- Holds four hydraulic bulkhead unions in a crawler's floor tray, where the customer plugs in.
- Two unions are G1/2: thread 21 mm across, hexagon 27 mm, lock nut 8 mm thick. Two are G1/4: thread 13.2 mm, hexagon 19 mm, lock nut 6 mm. All have 32 mm of thread for wall, nut and hose.
- Datum: the tray's flat steel floor. The hoses arrive level, side by side, through a slot 160 mm long centred 32 mm above the floor.
- Someone will step on a hose: allow a pull of 1 kN along the unions' axes.
- Mud, water and spilt oil.
- 400 a year.

Four unions in a row need only an upright plate on the floor. It is laser cut from 6 mm S355, 160 × 64 mm, and can be welded along its foot.

The holes lie at half height, 32 mm up, so the hoses run straight from the slot. The large unions sit in the middle, 20 mm either side of centre, and the small ones at 54 mm. Whichever way their hexagons end up, at least 7 mm stays between corners.

Holes of 21.8 and 14 mm leave 0.8 mm of play on the threads. The wall and the thicker nut use 14 mm of the union's thread, which leaves 18 mm for the customer's hose.

A foot on the hoses bends the plate at the floor: 1,000 N × 32 mm over 160 × 6² / 6 is 33 MPa.

CAD program (CadQuery, mm):

```python
"""Hose bracket, drawn lying flat: x along the row of unions, y up, origin at the plate's centre. The tray's floor is at y = -32."""

import cadquery as cq

G_HALF, G_QUARTER = 21, 13.2  # ISO 228 G1/2 and G1/4 ports
HOSES = [(22, G_HALF, -20), (22, G_HALF, 20), (14, G_QUARTER, -54), (14, G_QUARTER, 54)]
HOSE_BRACKET = (160, 64, 6)


def drilled_plate(length, width, t, d=0, holes=(), corner=3):
    """A cut plate on z = 0 with through holes."""
    plate = (
        cq.Workplane("XY")
        .box(length, width, t, centered=(True, True, False))
        .edges("|Z")
        .fillet(corner)
    )
    if holes:
        plate = plate.cut(cq.Workplane("XY").pushPoints(holes).circle(d / 2).extrude(t))
    return plate


bracket = drilled_plate(*HOSE_BRACKET)
for _, port, place in HOSES:
    bracket = bracket.cut(
        cq.Workplane("XY").center(place, 0).circle((port + 0.8) / 2).extrude(HOSE_BRACKET[2])
    )

result = bracket
```
